A round badge for the chest of a toy robot, in blue, with a curved band across it that a decorator fills with a second colour. It is the first thing that a child's thumb presses, with up to 50 N.

It sits on a flat ABS plate, 1.4 mm thick; take the plate's front face and centre as datum. The plate has two holes, 2.4 mm across, at 4 mm left and right of the centre. Eight sound slots run outward from a radius of 9.3 mm, and raised bars beside them start at 9.7 mm. A speaker lies directly against the plate's back, so nothing may come through.

The badge must not come off and must always sit the same way up. It may stand up to 5 mm proud. 100,000 a year.

ABS on an ABS plate can be glued for good, and the blue is moulded in. The badge is 18.9 mm across, so it just covers the inner ends of the slots and stays clear of the raised bars.

Its face is a dome, 0.9 mm high at the rim and 3.3 mm in the middle. A solid dome would sink as it cools, so the back is hollowed and leaves 1.7 mm of wall. The band is sunk 0.55 mm, which gives the paint an edge to stop at and still leaves about 1.15 mm behind it over the hollow. Where the band runs out across the rim, it thins to 0.3 mm at the very edge, but there the plate backs it.

The flat rim round the hollow, about 105 mm², takes the glue and the thumb: 50 N is 0.5 MPa there.

Two pegs enter the plate's holes and keep the badge level. Seen from the front, the left one is 2.28 mm across and the right one 1.88 mm. They are 1.4 mm long below the rim and end flush with the plate's back, clear of the speaker. Two alike would also let the badge in upside down, and only the assembler's look at the band would guard against it. The plate's designer is therefore asked to narrow the right hole from 2.4 to 2.0 mm: the left peg is 0.28 mm too thick for it, so the badge goes in one way only. As long as both holes are 2.4 mm, it still goes in both ways.

CAD program (build123d, mm):

```python
"""Emblem."""

from math import radians, tan
from build123d import *

FINE_DRAFT = 0.7  # degrees, unless a post is given its own; the pegs have none
ROSETTE_T = 1.4
EMBLEM_R = 9.5
EMBLEM_RISE = 2.4
MIN = Align.MIN
MID = Align.CENTER
UP = (MID, MID, MIN)


def post(tip, root, d, draft=FINE_DRAFT):
    """A round boss or core pin, d across at its tip and thicker toward its root."""
    way = Vector(root) - Vector(tip)
    seat = Plane(origin=tip, z_dir=way)
    return Solid.make_cone(d / 2, d / 2 + way.length * tan(radians(draft)), way.length, seat) if draft else Solid.make_cylinder(d / 2, way.length, seat)


radius = (EMBLEM_R**2 + EMBLEM_RISE**2) / (2 * EMBLEM_RISE)
dome = lambda less: Solid.make_sphere(radius - less, Plane(origin=(0, 0, 0.9 + EMBLEM_RISE - radius), x_dir=(0, 0, -1), z_dir=(0, 1, 0)))
with BuildPart() as sweep_:
    for level, more in ((0.2, 0), (4.2, 0.5)):
        with BuildSketch(Plane.XY.offset(level)):
            with BuildLine():
                top = ThreePointArc((-9.8, 3.9 + more), (0, 5 + more), (10.4, 3.7 + more))
                low = ThreePointArc((10.4, -2 - more), (1, 2.3 - more), (-9.8, 3.7 - more))
                Line(top @ 1, low @ 0)
                Line(low @ 1, top @ 0)
            make_face()
    loft(ruled=True)
    add(dome(0.55), mode=Mode.SUBTRACT)
with BuildPart() as hollow:
    Cylinder(EMBLEM_R - 1.9, 5, align=UP)
    add(dome(1.7), mode=Mode.INTERSECT)
with BuildPart() as emblem:
    Cylinder(EMBLEM_R - 0.05, 5, align=UP)
    add(dome(0), mode=Mode.INTERSECT)
    add([sweep_.part, hollow.part], mode=Mode.SUBTRACT)
    add([post((x, 0, -ROSETTE_T), (x, 0, 1.9), d, 0) for x, d in ((-4, 2.28), (4, 1.88))])  # unequal, for holes of 2.4 and 2.0: the badge goes in one way only

result = emblem.part
```
